Between a fork's cheek and the wheel's bearing sits a spacer that centres the wheel and carries its axle, one each side of three wheels, so six a year. From the cheek's inner face, the bearing's inner ring is 9 mm away and may be touched only up to 12.5 mm diameter; the cheek is 6 mm thick with a 10 mm bore, a 7.96 mm axle passes through everything, and a washer under its nut bears on the cheek's outer face. The wheel can push 310 N along the axle and, with the floor's side force tilting it, about 450 N across it, and it must slide out for service without taking the fork apart.

For the wheel to slide out, the spacers must stay behind, so each is pressed into its cheek. The spigot is 10.03 mm in a 10 mm bore and 5.5 mm long. It ends 0.5 mm short of the outer face, so the washer presses on the cheek and not on the spacer.

A flange of 15 mm, 2 mm thick, seats on the inner face and passes the axial push into it. From there a 12 mm neck runs to the bearing and touches the inner ring only.

The length is 8.95 mm, which leaves 0.05 mm for the wheel to slip in; the axle nuts then draw the cheeks together and close it. The 8 mm bore fits the axle closely. Across the axle, 450 N on 10 × 5.5 mm is 8 MPa. It is turned from stainless 303, which cuts cleanly and does not rust.

CAD program (build123d, mm):

```python
"""Side spacer. z = 0 is the end at the wheel's bearing; the cheek's inner face is at z = 8.95, and the spigot points to +z."""

from build123d import *

LEAD_IN, SEAT_LEAD_IN = 0.5, 0.3  # how far the spigot stops short of the cheek's outer face; chamfers
WHEEL_W = 24
WHEEL_BEARING = (8, 22, 7)  # 608
FORK_GAP = 42
CHEEK_T = 6
SPACER_D = 12
SPIGOT_D, SPIGOT_PRESS, SPACER_FLANGE_D, SPACER_FLANGE_T = 10, 0.03, 15, 2  # a side spacer is pressed into its cheek
WHEEL_PLAY = 0.05  # at each side of the wheel, until the axle nuts draw the cheeks in


def chamfered(profile):
    """(radius, z) corners of a turned section given as (diameter, z) or (diameter, z, chamfer)."""
    corners, out = [Vector(p[0] / 2, p[1]) for p in profile], []
    for k, (p, here) in enumerate(zip(profile, corners)):
        near = (corners[k - 1], corners[(k + 1) % len(corners)])
        out += [here + (other - here).normalized() * p[2] for other in near] if len(p) > 2 else [here]
    return [(v.X, v.Y) for v in out]


def half_section(profile):
    return Plane.XZ * Face(Wire.make_polygon(chamfered(profile)))


SIDE_SPACER_L = (FORK_GAP - WHEEL_W) / 2 - WHEEL_PLAY
SPIGOT_L = CHEEK_T - LEAD_IN
SIDE_SPACER = [(WHEEL_BEARING[0], 0, SEAT_LEAD_IN), (SPACER_D, 0, SEAT_LEAD_IN), (SPACER_D, SIDE_SPACER_L - SPACER_FLANGE_T), (SPACER_FLANGE_D, SIDE_SPACER_L - SPACER_FLANGE_T, SEAT_LEAD_IN),
               (SPACER_FLANGE_D, SIDE_SPACER_L, SEAT_LEAD_IN), (SPIGOT_D + SPIGOT_PRESS, SIDE_SPACER_L), (SPIGOT_D + SPIGOT_PRESS, SIDE_SPACER_L + SPIGOT_L, SEAT_LEAD_IN),
               (WHEEL_BEARING[0], SIDE_SPACER_L + SPIGOT_L, SEAT_LEAD_IN)]
profile = SIDE_SPACER

with BuildPart() as piece:
    revolve(half_section(profile), Axis.Z)

result = piece.part
```
